- Keeps a battery from jumping in its box on a rail trolley, and carries the battery's guard.
- Datum: the middle of the battery's top face; x along the battery, y across.
- Battery: 240 × 95 × 95 mm, 3.6 kg, flat on top. The terminals stand at x = −85 and must stay clear.
- Two M6 bolts run down to the deck at x = 50, y = ±58.
- Guard: 50 mm in x, 64 mm in y, centred at x = 50. It is screwed down with M3 × 8 at y = ±24, through 3.5 mm of its base.
- Inside the box there is 200 mm of room across.
- Load: allow 5 g upward over rail joints, or about 180 N.
- The power leads run close by. 10 a year.

A flat bar across the battery does both jobs, so it is laser-cut from 5 mm 5052 sheet, then tapped. No bend is needed.

It is 140 mm long, which leaves 12 mm beyond each bolt, and 50 mm wide to support the whole guard. Centred at x = 50, it stays 110 mm from the terminals' centres.

The bar stands 50 mm off the battery's middle, so a jump also tips the battery about its end at x = 120. The bar then has to hold 180 × 120 / 70 = 309 N. The bolts are 116 mm apart. If all 309 N pressed at mid-span, the moment would be 309 × 116 / 4 = 9.0 N m. On a 50 × 5 mm section that is 43 MPa, against a yield point of about 190 MPa, so the sheet needs no rib.

The 5 mm thickness also gives the guard's M3 screws enough thread to go straight into the bar. They reach 8 − 3.5 = 4.5 mm into it; longer ones could press on the battery. No nuts have to lie between bar and battery, and the underside stays flat on the case. The corners are rounded to 5 mm for the hands that fit the bar. The battery's leads cross its long edge at about y = ±25 on their way to the guard, so all edges are broken 0.3 mm after cutting; the breaks are not drawn.

The part in CadQuery (millimetres):

```python
"""Hold down."""

import cadquery as cq

SIDES = (-1, 1)  # toward -y, toward +y
CLEARANCE = {3: 3.4, 4: 4.5, 5: 5.5, 6: 6.6, 8: 9}

PLATE_T = 5
HOLD_DOWN_X = 50  # from the middle of the battery
HOLD_DOWN_BOLTS = [(HOLD_DOWN_X, s * 58) for s in SIDES]
HOLD_DOWN = (50, 140)
HOLD_DOWN_THREADS = [(HOLD_DOWN_X, s * 24) for s in SIDES]

bar = (
    cq.Workplane("XY")
    .center(HOLD_DOWN_X, 0)
    .rect(*HOLD_DOWN)
    .extrude(PLATE_T)
    .edges("|Z")
    .fillet(5)
    .faces(">Z")
    .workplane(origin=(0, 0, PLATE_T))
    .pushPoints(HOLD_DOWN_BOLTS)
    .hole(CLEARANCE[6])
    .faces(">Z")
    .workplane(origin=(0, 0, PLATE_T))
    .pushPoints(HOLD_DOWN_THREADS)
    .hole(3)
)

result = bar
```
